A safety scanner at a vehicle's corner looks out through a slot across the end. This part closes the slot from below.

Datum: end wall's front face y = 0, vehicle centre x = 0, slot's lower edge z = 0. Outside lies towards -y, and z runs up.
- Nothing may rise above z = 0 but a grille, welded on at y = -16 to -18. Stray reflections must be low.
- Scanner: 102 mm diameter at (-207, -57), and just as wide from there back to the wall. Its mounting plate covers the wall to x = -142.
- A display notch in the skin, 26 mm wide, lies ahead of the scanner; keep it open.
- Skin, inside: y = -110.5, x = 291, corner radius 84. It is lowered on afterwards.
- Wall: M5 threads at x = -110 and 150, z = -18.
- Cables climb the wall within 9 mm of it, at x = 198 to 250.
- Wet wiping, splashes.
- 200 a year.

Sheet is enough, since the part carries only a grille. It is 2 mm stainless, laser-cut, folded once and, when the grille is welded on, painted black against reflections.

Left as the laser cuts them, the edges would be sharp, though hands wipe the slot and the cables pass 1 from the rear edge. All cut edges are therefore broken by 0.3, while the blank is still flat.

The fold turns down, away from the beam. The flange is 26 high, with two 5.5 holes 18 below the slot. It runs from x = -140 to 180, so it starts beside the scanner's mounting plate and ends before the cables. Beyond it, the sheet's rear edge stays 10 off the wall and leaves the cables their way up.

Outside, the sheet follows the skin with 0.5 of gap, its corner at radius 83.5. The skin can then come down past it, and little dirt falls through.

A 106 arc leaves 2 round the scanner. Ahead of the scanner the sheet stops 19 from its axis, 6 clear of the notch's edge, so the display stays in view.

The part in FreeCAD (millimetres):

```python
"""Slot floor. x and z are the datum's, but the end wall's front face lies at y = -595."""

import math
import FreeCAD as App
import Part
from FreeCAD import Vector

LENGTH = 1423
COVER_W = 594
COVER_R = 90
SHEET = 2
CORNER_X, CORNER_Y = COVER_W / 2 - COVER_R, LENGTH / 2 - COVER_R
SKIN_R = 86
SKIN_X, SKIN_Y = CORNER_X + SKIN_R, CORNER_Y + SKIN_R
SLOT_Y = 611
SCANNER_AT = (-CORNER_X, -652)
PLATE = 8
END_Y = 587
NOSE_Y = END_Y + PLATE
SCANNER_ROOM, SCANNER_GAP = 53, 19
LINER_X, LINER_FLANGE_X, LINER_SCREWS_X, LINER_SCREW_OFF = SCANNER_AT[0] + SCANNER_ROOM, (-140, 180), (-110, 150), 18
EDGE_BREAK = 0.3  # on all cut edges, before folding


def outline(start, *steps):
    """A face from start through points, or (middle, end) where the way there is an arc."""
    edges, at = [], start
    for step in steps + (start,):
        if isinstance(step, tuple):
            middle, end = step
            edges.append(Part.Arc(at, middle, end).toShape())
        else:
            end = step
            edges.append(Part.LineSegment(at, end).toShape())
        at = end
    return Part.Face(Part.Wire(edges))


# One face of the scanner slot at z = 0; sheet and flange lie below it
x, y, back = SKIN_X - SHEET - 0.5, SKIN_Y - SHEET - 0.5, SLOT_Y - 6
tip = SCANNER_AT[0] + SCANNER_GAP
corner_r = SKIN_R - SHEET - 0.5
diagonal = math.sqrt(0.5)


def shelf_point(px, py):
    return Vector(px, py, -SHEET)


# The scanner's round opening runs from the liner's edge to the tip
scanner_angle = -math.acos(SCANNER_GAP / SCANNER_ROOM)
scanner_middle = shelf_point(
    SCANNER_AT[0] + SCANNER_ROOM * math.cos(scanner_angle / 2),
    SCANNER_AT[1] + SCANNER_ROOM * math.sin(scanner_angle / 2),
)
scanner_end = shelf_point(tip, SCANNER_AT[1] + SCANNER_ROOM * math.sin(scanner_angle))
corner_middle = shelf_point(x - corner_r + corner_r * diagonal, -y + corner_r - corner_r * diagonal)

shelf = outline(
    shelf_point(LINER_X, -back),
    shelf_point(LINER_X, SCANNER_AT[1]),
    (scanner_middle, scanner_end),
    shelf_point(tip, -y),
    shelf_point(x - corner_r, -y),
    (corner_middle, shelf_point(x, -y + corner_r)),
    shelf_point(x, -back),
).extrude(Vector(0, 0, SHEET))


def flange_point(py, pz):
    return Vector(LINER_FLANGE_X[0], py, pz)


# A folded L; inner radius SHEET
inner_r, outer_r = SHEET, 2 * SHEET
bend_y, bend_z = -NOSE_Y - outer_r, -outer_r
flange_end = -(LINER_SCREW_OFF + 8)

flange = outline(
    flange_point(-back, 0),
    flange_point(-back, -SHEET),
    flange_point(bend_y, -SHEET),
    (flange_point(bend_y + inner_r * diagonal, bend_z + inner_r * diagonal), flange_point(-NOSE_Y - SHEET, bend_z)),
    flange_point(-NOSE_Y - SHEET, flange_end),
    flange_point(-NOSE_Y, flange_end),
    flange_point(-NOSE_Y, bend_z),
    (flange_point(bend_y + outer_r * diagonal, bend_z + outer_r * diagonal), flange_point(bend_y, 0)),
).extrude(Vector(LINER_FLANGE_X[1] - LINER_FLANGE_X[0], 0, 0))

for v in LINER_SCREWS_X:
    flange = flange.cut(Part.makeCylinder(5.5 / 2, back - END_Y, Vector(v, -back, -LINER_SCREW_OFF), Vector(0, 1, 0)))

part = shelf.fuse(flange).removeSplitter()

# Only the cut faces have edges as long as the sheet is thick
cut_faces = [f for f in part.Faces if any(abs(e.Length - SHEET) < 0.01 for e in f.Edges)]
part = part.makeChamfer(EDGE_BREAK, [e for f in cut_faces for e in f.Edges if abs(e.Length - SHEET) > 0.01])

result = part
Part.show(result)
```
